We need 150 walls a year to part the screw drive of a plate-lifting tower from its open shaft. In mm from the tower's underside and centre line, side walls 95.25 apart bring M3 screws at heights 366, 670, 780 and 974; a top plate at 1,042 brings M4 screws at ±20; two corner guides on the shaft face bring M3 screws at ±38.5, heights 305, 535, 765 and 995; two arms, 3.04 thick, cross at ±27.5 and sweep from 192 to 1,004; and a sensor on the drive face has M2 screws at −40 and −32, height 1,029, and its beam at −36, height 1,040. The carriage passes 11 mm in front of the shaft face, the screw's two fixed bearing blocks, at heights 162 to 176 and 1,020 to 1,034, reach to 10 mm in front of it, a jammed plate can push a guide up with 300 N, and spilt water or ethanol must drip into a tray below height 168, whose well starts 7 mm in front of that face.

This wall gets wet and needs threads in its faces and edges, so it is 6061-T6 flat bar, sawn, routed, tapped and anodised.

- **Thickness:** 9.525 mm. An M3 thread in the edge keeps (9.525 − 3) / 2 = 3.3 mm of metal on each side, and the carriage still clears by about 1.5 mm. The bearing blocks set the limit: they clear by 10 − 9.525 = about 0.5 mm, so the bar can't be thicker.
- **Slots:** two, 8 mm wide, which leave the arms 2.5 mm on each side. They run from 183 to 1,013 mm, 9 mm past the sweep at both ends. Closed at the top, they leave 29 mm of bar that ties the three strips together.
- **Notch:** 8 mm wide and 7 mm deep in the top edge, for the sensor's beam.
- **Guide threads:** four for each guide, so a 300 N jam puts 75 N on each.
- **Foot:** bevelled 20° with its low edge on the shaft side. Drips leave there, 7 mm inside the tray's well. From the drive face they would fall 2.5 mm outside it.

The model, in build123d:

```python
"""Partition. Shuts the drive off from the shaft, but for the arms' slots and the sensor's notch; its bevelled foot drips into the tray."""

from dataclasses import dataclass
from math import radians, tan
from build123d import *

HEIGHT = 1050
RIM = 1035
INNER = 95.25                               # between the side walls: 3 3/4 inch flat bar
SHEET = 3.04
PANEL_T = 9.525
TOP_T = 8
TOP_Z = HEIGHT - TOP_T
WALL_SCREW_Z = (64, 366, 670, 780, 974)
TOP_BACK_X = 20
GUIDE_L = 770
GUIDE_X = INNER / 2 - 0.1
GUIDE_Z = RIM - GUIDE_L / 2
GUIDE_SCREW_X = 9
GUIDE_SCREW_Z = (-345, -115, 115, 345)
PICK_Z = RIM + 2                            # the base of the plate that is read and picked
STROKE = 754
CARRIAGE_W = 52
CARRIAGE_H = 60
BUFFER_H = 15
UPPER_Z = 1020                              # underside of the upper block
CARRIAGE_TOP = UPPER_Z - BUFFER_H - CARRIAGE_H / 2
RAIL_Z = CARRIAGE_TOP - STROKE / 2
PARTITION_Z, DRIP_BEVEL, SLOT_W = 170, 20, 8
SLOT_X, SLOT_L = (CARRIAGE_W + SHEET) / 2, STROKE + CARRIAGE_H + 2 * SLOT_W
SENSOR_X = -36
SENSOR_Z = PICK_Z + 3
NOTCH_W = 8
DOWN = (0, 0, -1)
BACK = (0, 1, 0)
SIDES = (-1, 1)
PITCH = {2: 0.4, 3: 0.5, 4: 0.7, 5: 0.8}


@dataclass
class Holes:
    """Like holes: their mouths, their way, diameter (of the thread, if tapped) and depth."""
    at: list
    along: tuple
    d: float
    depth: float
    kind: str = "plain"                     # plain, reamed, tapped (through) or blind (tapped)
    sink: float = 0
    counterbore: tuple = ()

    def places(self, out=0):
        """A place at each mouth, or so far outside it, with z pointing out of the hole."""
        way = -Vector(self.along)
        return [facing(Vector(p) + way * out, way) for p in self.at]


def facing(at, way):
    return Location(Plane(origin=at, z_dir=way))


def drill(*rows):
    for row in rows:
        with Locations(*row.places()):
            if row.sink:
                CounterSinkHole(row.d / 2, row.sink / 2, row.depth, 90)
            elif row.counterbore:
                CounterBoreHole(row.d / 2, row.counterbore[0] / 2, row.counterbore[1], row.depth)
            else:
                Hole(row.d / 2, row.depth)
            if row.kind == "blind":
                Hole((row.d - PITCH[row.d]) / 2, row.depth + 3 * PITCH[row.d])


def edge_holes(y, heights):
    """The threads in both edges of an upright that take the wall screws."""
    return [Holes([(s * INNER / 2, y, z) for z in heights], (-s, 0, 0), 3, 8, "blind") for s in SIDES]


GUIDE_THREADS = Holes([(s * (GUIDE_X - GUIDE_SCREW_X), 0, GUIDE_Z + z) for s in SIDES for z in GUIDE_SCREW_Z], BACK, 3, PANEL_T, "tapped")
SENSOR_SCREWS = [(s * 4, -11) for s in SIDES]
SENSOR_THREADS = Holes([(SENSOR_X + x, 0, SENSOR_Z + z) for x, z in SENSOR_SCREWS], BACK, 2, 5, "blind")
PARTITION_HOLES = [*edge_holes(PANEL_T / 2, WALL_SCREW_Z[1:]), GUIDE_THREADS, SENSOR_THREADS,
                   Holes([(s * TOP_BACK_X, PANEL_T / 2, TOP_Z) for s in SIDES], DOWN, 4, 9.5, "blind")]
NOTCH_L = 2 * (TOP_Z - RIM)

drop = PANEL_T / 2 * tan(radians(DRIP_BEVEL))
with BuildPart() as partition:
    with BuildSketch(Plane.YZ):
        Polygon((0, PARTITION_Z + drop), (PANEL_T, PARTITION_Z - drop), (PANEL_T, TOP_Z), (0, TOP_Z), align=None)
    extrude(amount=INNER / 2, both=True)
    with BuildSketch(Plane.XZ):
        with Locations((-SLOT_X, RAIL_Z), (SLOT_X, RAIL_Z)):
            SlotOverall(SLOT_L, SLOT_W, rotation=90)
        with Locations((SENSOR_X, TOP_Z)):
            SlotOverall(NOTCH_L, NOTCH_W, rotation=90)
    extrude(amount=-PANEL_T, mode=Mode.SUBTRACT)
    drill(*PARTITION_HOLES)

result = partition.part
```
